- Upright side piece of a small gripper. It hangs the gripper on the forearm and takes the rod that keeps it level.
- Datum: the wrist's pivot; x ahead, z up.
- Pivots: forearm at (0, 0), levelling rod at (11, 17.5). Both turn on M3x6 screws that need their thread in this piece. The screws must not come out behind, where a servo is.
- Two level plates, 3 mm thick, hold it: one from z = -3.25 to -0.25, the other from 2.25 to 5.25. Each has a slot 20.2 x 3.2 mm, from x = -5.1 to 15.1.
- M3 screws pull the plates together: at x = -13.2 just inside this piece's inner face, and at x = 19.5 in line with it.
- The held piece and gripper twist it with 0.015 N m.
- 300 a year.

The gap between the two plates is 2.5 mm, and this sets the shape. Ears 2.5 mm high run from x = -14 to 17.8 and are clamped in the gap, close to the screws. Between them a body 20 mm long passes through both slots and stands out 1 mm above and below. The piece needs no screws of its own to stay in place.

It is laser-cut from 3 mm acrylic, which fits the slots with 0.2 mm play. Both pivot holes are 2.6 mm, so the M3 screws form their threads over nearly the full thickness. An M3x6 through a 3 mm link ends inside the sheet.

An arm 7.5 mm wide rises to the levelling pivot, 20.7 mm from the wrist, with 2.45 mm of sheet round the hole. The twist loads it with only a newton or so, depending on the rod's angle.

CAD program (build123d, mm):

```python
"""Wrist right. With the arm that the front levelling rod holds. Drawn flat: y is up here, and the inner face, toward the servo, is at z = 0."""

import math
from build123d import *

SHEET = 3
TAP_D = 2.6
SERVO_FLANGE = 2.5
ROD_W = 7.5
LEVEL_FRONT = (-11, 17.5)
GRIP_FLANGE_Z = -0.25
WRIST_BACK, WRIST_FRONT, WRIST_EARS = -5, 15, (-14, 17.8)


def bearing(a, b):
    return math.degrees(math.atan2(b[1] - a[1], b[0] - a[0]))


def holes(points, d):
    with Locations(*points):
        Circle(d / 2, mode=Mode.SUBTRACT)


def slot(a, b, width, mode=Mode.SUBTRACT):
    with Locations(((a[0] + b[0]) / 2, (a[1] + b[1]) / 2)):
        SlotCenterToCenter(math.dist(a, b), width, rotation=bearing(a, b), mode=mode)


def wrist_blank():
    """Its ears are as high as the servo's flanges are thick, and lie with them between the two plates, whose screws clamp both."""
    with BuildSketch() as blank:
        with Locations(((WRIST_BACK + WRIST_FRONT) / 2, GRIP_FLANGE_Z + SERVO_FLANGE / 2)):
            RectangleRounded(WRIST_FRONT - WRIST_BACK, SERVO_FLANGE + 2 * SHEET + 2, 1)
        with Locations((WRIST_EARS[0], GRIP_FLANGE_Z)):
            Rectangle(WRIST_EARS[1] - WRIST_EARS[0], SERVO_FLANGE, align=Align.MIN)
    return blank.sketch


eye = (-LEVEL_FRONT[0], LEVEL_FRONT[1])
with BuildPart() as piece:
    with BuildSketch():
        add(wrist_blank())
        slot((3.5, 4), eye, ROD_W, Mode.ADD)
        holes([(0, 0), eye], TAP_D)
    extrude(amount=SHEET)

result = piece.part
```
